The turntable joins a palletizer's mast to its slewing ring and carries the slew gearbox; positions are from the slew axis. Below lies the outer ring, 662 mm across with twenty M16 threads on 626 mm from 9°, round an inner ring whose twenty M16 bolt heads on 494 mm from 63° stand level with the outer ring's top and must be reachable one by one; a 50 mm cable bundle passes up the axis, a 138 mm gearbox sleeve with a 144 × 4 mm collar sits at (111.1, 111.7) mm with four M10 screws on 165 mm around it from 45°, and two M8 screw heads hang from the mast at (±150, -46.5) mm. At mid-travel a removable post stands at 80°; 167° either way the part must meet its 50 mm buffer, at 388 mm radius and 52.5 mm off the post's middle, with up to 23 kN; 60 a year.

The ring needs a flat seat, so I cut the table from 25 mm S235 by laser and weld nothing to it. The ring's recess and the sleeve's bore are milled in one clamping, which keeps the drive's centre distance true.

- The recess, 662.1 mm across and 2 mm deep, centres the table on the outer ring.
- A groove from 458 to 530 mm goes 3 mm deeper and clears the inner bolt heads.
- One 40 mm hole over the 494 mm circle lets a socket reach eighteen heads as the table turns, and the last two once the post is out.
- The 90 mm cable hole leaves 43 mm of plate to the sleeve's bore.
- Two 26 mm holes take the hanging screw heads.

A dog reaches out to 416 mm. Its flanks are angled so that each lies flat on the buffer. Where it leaves the rim it is 47 mm wide: 23,000 × 62 / (25 × 47² / 6) = 155 MPa.

The model, in CadQuery:

```python
"""Turntable. Nothing is welded to it. Its recess centres it on the outer ring, and the groove clears the inner ring's bolts."""

import math
import cadquery as cq

SLEW_END = 167
CLEAR = {4: 4.5, 5: 5.5, 6: 6.6, 8: 9, 10: 11, 12: 13.5, 16: 17.5}  # ISO 273, medium
RING = dict(d=662, outer_circle=626, inner_circle=494, bolts=20, teeth=86, module=5, play=0.1)  # 013.30.560, JB/T 2300
PINION = dict(teeth=23)  # shifted like the ring, which keeps the plain centre distance
PLANETARY = dict(circle=165)  # size 142
ECCENTRIC = dict(d=138, collar_t=4, recess=144.5, throw=0.4)
TURNTABLE = dict(d=670, t=25, cable_way=90, faced=2, groove=(36, 5), pad=(150, 1), pad_corner=8, tooling=360, access=40, access_at=72, dog=(320, 415))
MAST_FOOT = dict(rod_way=26)
SLEW_STOP = dict(angle=80, t=25, buffer=(50, 40))
PINION_XY = RING["module"] * (RING["teeth"] - PINION["teeth"]) / 2 * math.cos(math.radians(45))
MAST = dict(side=400)
BLOCK = dict(height=55, sunk=2)  # HGH35CA
STRIP = dict(t=15)
LIFT_CHAIN = dict(pitch=19.05, teeth=34)  # ISO 606 12A-2
ANCHOR = dict(t=30)
WEIGHT = dict(rod_x=150)
CARRIAGE_BACK = -MAST["side"] / 2 - STRIP["t"] - BLOCK["height"] + BLOCK["sunk"]
LIFT_RADIUS = LIFT_CHAIN["pitch"] / 2 / math.sin(math.pi / LIFT_CHAIN["teeth"])
SHAFT_Y = CARRIAGE_BACK + ANCHOR["t"] / 2 + LIFT_RADIUS
WEIGHT_Y = SHAFT_Y + LIFT_RADIUS
CENTRE = [(0, 0)]


def polar(r, angle):
    return r * math.cos(math.radians(angle)), r * math.sin(math.radians(angle))


def circle_of(d, count, start=0):
    return [polar(d / 2, start + 360 * k / count) for k in range(count)]


def ring_groove(inner, outer, deep):
    return cq.Workplane("XY").circle(outer / 2).circle(inner / 2).extrude(deep)


STOP_FACE = SLEW_STOP["t"] / 2 + SLEW_STOP["buffer"][1]
OUTER_BOLTS = circle_of(RING["outer_circle"], RING["bolts"], 180 / RING["bolts"])
DRIVE_SEAT = cq.Vector(PINION_XY, PINION_XY) + cq.Vector(*polar(ECCENTRIC["throw"], 135))
PLANETARY_SCREWS = [DRIVE_SEAT + cq.Vector(*p) for p in circle_of(PLANETARY["circle"], 4, 45)]
RING_ACCESS = polar(RING["inner_circle"] / 2, TURNTABLE["access_at"])
TURNTABLE_TOOLING = circle_of(TURNTABLE["tooling"], 4)  # hold the plate on the router
WEIGHT_RODS = [(-WEIGHT["rod_x"], WEIGHT_Y), (WEIGHT["rod_x"], WEIGHT_Y)]


def slewing_flange(t, rod_hole):
    """Rim, stop dog and holes that the turntable, the grout and the mast's foot share."""
    turn = cq.Location((0, 0, 0), (0, 0, 1), SLEW_END - 180)
    face = [(turn * cq.Location((r, STOP_FACE, 0))).toTuple()[0][:2] for r in TURNTABLE["dog"]]
    dog = (
        cq.Workplane("XY")
        .transformed(rotate=(0, 0, SLEW_STOP["angle"] + 180))
        .polyline(face + [(x, -y) for x, y in face[::-1]])
        .close()
        .extrude(t)
    )
    return (
        cq.Workplane("XY", origin=(0, 0, t))
        .circle(TURNTABLE["d"] / 2)
        .extrude(-t)
        .union(dog)
        .pushPoints(OUTER_BOLTS)
        .hole(CLEAR[16])
        .pushPoints([RING_ACCESS])
        .hole(TURNTABLE["access"])  # a socket reaches the inner ring's bolts in turn
        .pushPoints(WEIGHT_RODS)
        .hole(rod_hole)
    )


t, (groove, deep), (pad, spot_depth) = TURNTABLE["t"], TURNTABLE["groove"], TURNTABLE["pad"]
spot = (
    cq.Workplane("XY", origin=DRIVE_SEAT + cq.Vector(0, 0, t))
    .rect(pad, pad)
    .extrude(-spot_depth)
    .edges("|Z")
    .fillet(TURNTABLE["pad_corner"])
)
result = (
    slewing_flange(t, MAST_FOOT["rod_way"])
    .cut(ring_groove(RING["inner_circle"], RING["d"] + RING["play"], TURNTABLE["faced"]))
    .cut(ring_groove(RING["inner_circle"] - groove, RING["inner_circle"] + groove, deep))
    .pushPoints(CENTRE)
    .hole(TURNTABLE["cable_way"])
    .pushPoints(TURNTABLE_TOOLING)
    .hole(CLEAR[8])
    .cut(spot)
    .pushPoints([DRIVE_SEAT])
    .cboreHole(ECCENTRIC["d"], ECCENTRIC["recess"], spot_depth + ECCENTRIC["collar_t"])
    .pushPoints(PLANETARY_SCREWS)
    .hole(10)
)
```
